- Three of these hold a gimbal's roll motor behind its bearing cage, between two parallel plates 34 mm apart. Two of them also stop the roll motion.
- Datum: the roll axis, y across and z up. Posts at (−12, −47), (12, −47) and (0, −56) mm, each held by an M3 screw through either plate.
- A 2 mm aluminium beam plate turns about the axis between the plates, 8 mm from the front one. Its lower edge is straight, 21 mm below the axis when level.
- The beam must swing freely to 40° each way and meet metal before 47°.
- The motor can press the beam on a post with 0.45 N m; an unpowered beam also falls against it.
- 300 a year.

The diameter decides where the beam stops. With the post's centre at (12, −47), the edge touches when 47 cos θ − 12 sin θ = 21 + d/2. An 8 mm post gives 44.7°, nearly 5° beyond the working range and safely under the limit.

Contact is 42 mm along the edge, so the motor's 0.45 N m presses with 11 N. Acting about 9 mm from the front plate, that bends the post with roughly 2 MPa, which leaves plenty for the knock of a falling beam.

The post is 8 mm bright 6061 bar, faced to 34 mm and anodised. Each end has 8 mm of M3 thread in an 11 mm deep core hole, so 12 mm stays solid in the middle. It stays a plain round bar, so it needs no particular angle when the screws are tightened.

The part in CadQuery (millimetres):

```python
"""Roll post, drawn about its own axis: z = 0 is its end on the front plate, and z runs aft, parallel to the roll axis."""

import cadquery as cq

BEAM_T = 2
GIMBAL_T = 2.5
M3 = 3
M3_CORE = 2.5
THREAD_DEPTH, CORE_DEPTH = 8, 11  # blind tapped holes
LEAD_IN = 0.3
POST_D = 8
CLAMP_H = 28
GIMBAL_MOTOR_H = 24
DOWN_X = -123
CAGE_REAR = DOWN_X - CLAMP_H / 2
BEAM_REAR = -147.5
ROLL_STATOR_X = BEAM_REAR - BEAM_T - GIMBAL_MOTOR_H
ROLL_POST_L = CAGE_REAR - GIMBAL_T - ROLL_STATOR_X


def tapped(piece, face):
    """A blind tapped hole in the middle of an end face, with the drilled core beyond the thread."""
    return piece.faces(face).workplane().cboreHole(M3_CORE, M3, THREAD_DEPTH, CORE_DEPTH)


piece = cq.Workplane("XY").circle(POST_D / 2).extrude(ROLL_POST_L).edges("%CIRCLE").chamfer(LEAD_IN)
piece = tapped(piece, "<Z")
piece = tapped(piece, ">Z")

result = piece
```
